The head of a stopper cylinder carries a swinging lever that pallets hit. Origin: the rod's axis at the head's underside; pallets push toward +y.

- Rod: 40 mm across up to z 2.5, then M36 x 1 to z 15.5; 280 N m.
- Lever: 25 mm wide, on a 10 mm pin at y -29, z 33.5. Folded forward, it rests at z 19.5. Its rollers sweep outside a radius of 34 mm about the pin.
- A damper wheel, 34 mm across, covers z 15.5 to 24.5. It must be locked in a groove at z 18.5 and read against a mark.
- A fixed 10 mm guide rod at y 34 stops rotation. It ends at z 16 with the head raised. Lowered by its 30 mm stroke, the head stops 1.5 mm above the cylinder's flange.
- Options: lock pin 8 mm, 16 mm above the pivot, with two M4 holes 11 mm apart at z 22; M8 x 1 sensor from below at x -7.5, y -34.5; hold-down, on an M4 hole in each side at y -17, z 12.
- Load at the pin: 5,000 N rearward with 7,200 N upward.
- Dust, 5 to 60 °C; 1,500 a year.

Ears, a threaded collar and a fork in one piece would mean milling away most of a 1.65 kg block, so I have it investment cast and machine the fits, threads and holes.

Two ears, 9.7 mm thick, stand 25.6 mm apart and leave the lever 0.3 mm a side. The plate behind them is the weak place. About 186 N m on 45 x 9.5 mm gives 275 N/mm2, and the threaded bore cuts into it further back. That calls for 42CrMo4, quenched and tempered. Nickel plating keeps rust off.

The ears and the block under the notch end at y -19. The block clears the wheel by 2 mm, and by 1 mm at the fillet at its foot. The notch's floor, at z 19.5, is the folded lever's rest.

At the back, a fork 10.1 mm wide straddles the guide rod. A boss before it holds an M4 screw for the wheel's groove, which passes just above the guide rod's end when the head is raised. The boss's top has the index groove.

Edges are rounded 1 mm for casting.

The model, in CadQuery:

```python
"""Clevis."""

import math
import cadquery as cq

M4 = 4
M4_CORE = 3.3
LEAD_IN = 0.5
CAST_R, CAST_FILLET, CAST_CORNER = 1, 0.8, 1.2  # investment castings: edges, inside corners, least corner of an outline
ROD_D = 40
GUIDE_Y = 34
CLEVIS_Z = 163.5
ROD_TOP_Z = 179
HEAD_PILOT = 2.5  # the rod's full diameter enters the collar
HEAD_THREAD_D = 36
CLEVIS_W, COLLAR_H, PLATE_TOP, PLATE_FRONT = 45, 6, ROD_TOP_Z - CLEVIS_Z, -26
BLOCK_UNDER, BLOCK_FRONT, BLOCK_BACK, EAR_FOOT_R = 8.5, -43, -19, 2.5
NOTCH_W, NOTCH_FLOOR = 25.6, 19.5
PIVOT_Y, PIVOT_H, PIVOT_D = -29, 33.5, 10
EAR_KINK, EAR_BLEND, EAR_R = 36.5, 12, 7.5
LATCH_RADIUS, LATCH_D = 16, 8  # holes for the optional lever lock, and its M4 fixing holes
LATCH_SCREW_SPACING, LATCH_SCREW_H = 11, 22
SIDE_HOLE, SIDE_THREAD, SIDE_DRILL, SPOT_D, SPOT_DEEP = (-17, 12), 7.5, 10, 8, 0.3  # y, z: M4 in each side, for the optional hold-down
SENSOR_HOLE, SENSOR_D = (-7.5, -34.5), 8  # M8 x 1 for the optional lever sensor: a short type, 16 long with its lead to the side, clears the flange
FORK_W, FORK_END, FORK_GAP, FORK_R = 20, 39, 10.1, 3
BOSS_W, BOSS_FRONT, BOSS_BACK, BOSS_TOP, BOSS_R, INDEX_R = 10, 18.5, 27.5, 22.5, 2, 0.6  # carries the damper's locking screw and the index of its scale
LOCK_H = 18.5


def bored(*steps, point=140):
    """A blind hole that runs along +X from the origin in steps of (diameter, depth), and ends in the drill's point."""
    outline, top = [(0, 0)], 0
    for d, deep in steps:
        outline += [(top, d / 2), (deep, d / 2)]
        top = deep
    outline.append((top + d / 2 / math.tan(math.radians(point / 2)), 0))
    return cq.Workplane("XY").polyline(outline).close().revolve(360, (0, 0, 0), (1, 0, 0))


LATCH_SCREWS = (PIVOT_Y - LATCH_SCREW_SPACING / 2, PIVOT_Y + LATCH_SCREW_SPACING / 2)


def touch(centre, radius, point, way):
    """The point at which a straight flank from a point runs into a circle; way is 1 anticlockwise, -1 clockwise."""
    angle = math.atan2(point[1] - centre[1], point[0] - centre[0]) + way * math.acos(radius / math.dist(centre, point))
    return centre[0] + radius * math.cos(angle), centre[1] + radius * math.sin(angle)


def clevis_side():
    """Ear, block and the plate's front half, seen from the right."""
    back, front = (BLOCK_BACK, PIVOT_H), (BLOCK_FRONT, EAR_KINK)
    chin, step, lip, foot = (BLOCK_FRONT, BLOCK_UNDER), (PLATE_FRONT, BLOCK_UNDER), (PLATE_FRONT, COLLAR_H), (BLOCK_BACK, PLATE_TOP)
    crown = (PIVOT_Y, PIVOT_H + LATCH_RADIUS)
    outline = (
        cq.Workplane("XY")
        .moveTo(*touch(crown, EAR_R, back, 1))
        .threePointArc((crown[0], crown[1] + EAR_R), touch(crown, EAR_R, front, -1))
        .lineTo(*front)
        .lineTo(*chin)
        .lineTo(*step)
        .lineTo(*lip)
        .lineTo(0, COLLAR_H)
        .lineTo(0, PLATE_TOP)
        .lineTo(*foot)
        .lineTo(*back)
        .close()
    )
    corner = cq.NearestToPointSelector
    return (
        cq.Sketch()
        .face(outline.val())
        .vertices(corner((*back, 0)) + corner((*front, 0)))
        .fillet(EAR_BLEND)
        .reset()
        .vertices(corner((*foot, 0)))
        .fillet(EAR_FOOT_R)
        .reset()
        .vertices(corner((*chin, 0)) + corner((*lip, 0)))
        .fillet(CAST_CORNER)
        .reset()
        .vertices(corner((*step, 0)))
        .fillet(CAST_FILLET)
        .reset()
    )


def plate_back(bottom):
    """The plate's back half with its fork's lug, from z = bottom up."""
    height = PLATE_TOP - bottom
    plane = cq.Workplane("XY", origin=(0, 0, bottom))
    return (
        plane.moveTo(CLEVIS_W / 2, 0)
        .threePointArc((0, CLEVIS_W / 2), (-CLEVIS_W / 2, 0))
        .close()
        .extrude(height)
        .union(plane.box(FORK_W, FORK_END, height, centered=(True, False, False)))
        .edges("|Z")
        .filter(lambda e: e.Center().y > 1)
        .fillet(FORK_R)
    )


def clevis_casting():
    """The clevis without its holes, bore and fork."""
    r = CLEVIS_W / 2
    plate = plate_back(0).union(
        cq.Workplane("XY", origin=(0, PLATE_FRONT, 0)).box(CLEVIS_W, -PLATE_FRONT, PLATE_TOP, centered=(True, False, False))
    )
    collar = (
        cq.Workplane("XZ")
        .lineTo(r - LEAD_IN, 0)
        .lineTo(r, LEAD_IN)
        .lineTo(r, COLLAR_H - CAST_FILLET)
        .tangentArcPoint((r + CAST_FILLET, COLLAR_H), relative=False)
        .lineTo(r + CAST_R, COLLAR_H)
        .lineTo(r + CAST_R, COLLAR_H + CAST_R)
        .lineTo(0, COLLAR_H + CAST_R)
        .close()
        .revolve(360, (0, 0, 0), (0, 1, 0))
        .intersect(plate)
    )

    boss = (
        cq.Workplane("XY", origin=(0, BOSS_FRONT, PLATE_TOP))
        .box(BOSS_W, BOSS_BACK - BOSS_FRONT, BOSS_TOP - PLATE_TOP, centered=(True, False, False))
        .edges("|Z")
        .fillet(BOSS_R)
    )
    index = cq.Workplane("XZ", origin=(0, BOSS_BACK, BOSS_TOP)).circle(INDEX_R).extrude(BOSS_BACK - BOSS_FRONT)
    around_boss = cq.selectors.BoxSelector(
        (-BOSS_W / 2 - 1, BOSS_FRONT - 1, PLATE_TOP - 1), (BOSS_W / 2 + 1, BOSS_BACK + 1, BOSS_TOP + 1), boundingbox=True
    )
    lug = (
        plate_back(COLLAR_H)
        .faces(">Z")
        .edges("not <Y")
        .fillet(CAST_R)
        .union(boss)
        .edges(around_boss)
        .edges("not |Z")
        .fillet(CAST_FILLET)
        .cut(index)
    )

    notch = (
        cq.Workplane("XZ", origin=(0, 0, NOTCH_FLOOR + PIVOT_H))
        .rect(NOTCH_W, 2 * PIVOT_H)
        .extrude(-2 * BLOCK_FRONT)
        .edges("|Y")
        .fillet(CAST_FILLET)
    )
    around_notch = cq.selectors.BoxSelector(
        (-NOTCH_W / 2 - 1, BLOCK_FRONT - 1, NOTCH_FLOOR - 1),
        (NOTCH_W / 2 + 1, BLOCK_BACK + 1, PIVOT_H + LATCH_RADIUS + EAR_R + 1),
        boundingbox=True,
    )
    return (
        cq.Workplane("YZ", origin=(-CLEVIS_W / 2, 0, 0))
        .placeSketch(clevis_side())
        .extrude(CLEVIS_W)
        .faces("|X")
        .edges("not >Y")
        .fillet(CAST_R)
        .cut(notch)
        .edges(around_notch)
        .edges("not |Y")
        .fillet(CAST_R / 2)
        .union(lug.add(collar))
    )


bore = (
    cq.Workplane("XZ")
    .polyline([
        (0, 0),
        (ROD_D / 2 + LEAD_IN, 0),
        (ROD_D / 2, LEAD_IN),
        (ROD_D / 2, HEAD_PILOT),
        (HEAD_THREAD_D / 2, HEAD_PILOT),
        (HEAD_THREAD_D / 2, NOTCH_FLOOR),
        (0, NOTCH_FLOOR),
    ])
    .close()
    .revolve(360, (0, 0, 0), (0, 1, 0))
)
fork = (
    cq.Workplane("XY")
    .center(0, FORK_END)
    .slot2D(2 * (FORK_END - GUIDE_Y + 1) + FORK_GAP, FORK_GAP, 90)
    .extrude(BOSS_TOP)
)
sensor = cq.Workplane("XY").center(*SENSOR_HOLE).circle(SENSOR_D / 2).extrude(NOTCH_FLOOR)
cross_holes = (
    cq.Workplane("YZ", origin=(-CLEVIS_W, 0, 0))
    .pushPoints([(PIVOT_Y, PIVOT_H)])
    .circle(PIVOT_D / 2)
    .pushPoints([(PIVOT_Y, PIVOT_H + LATCH_RADIUS)])
    .circle(LATCH_D / 2)
    .pushPoints([(y, LATCH_SCREW_H) for y in LATCH_SCREWS])
    .circle(M4 / 2)
    .extrude(2 * CLEVIS_W)
)
side_hole = bored((SPOT_D, SPOT_DEEP), (M4, SIDE_THREAD), (M4_CORE, SIDE_DRILL)).translate((-CLEVIS_W / 2, *SIDE_HOLE))
lock = cq.Workplane("XZ", origin=(0, FORK_END, LOCK_H)).circle(M4 / 2).extrude(FORK_END)

result = (
    clevis_casting()
    .cut(bore)
    .cut(fork)
    .cut(sensor)
    .cut(cross_holes)
    .cut(side_hole)
    .cut(side_hole.mirror("YZ"))
    .cut(lock)
)
```
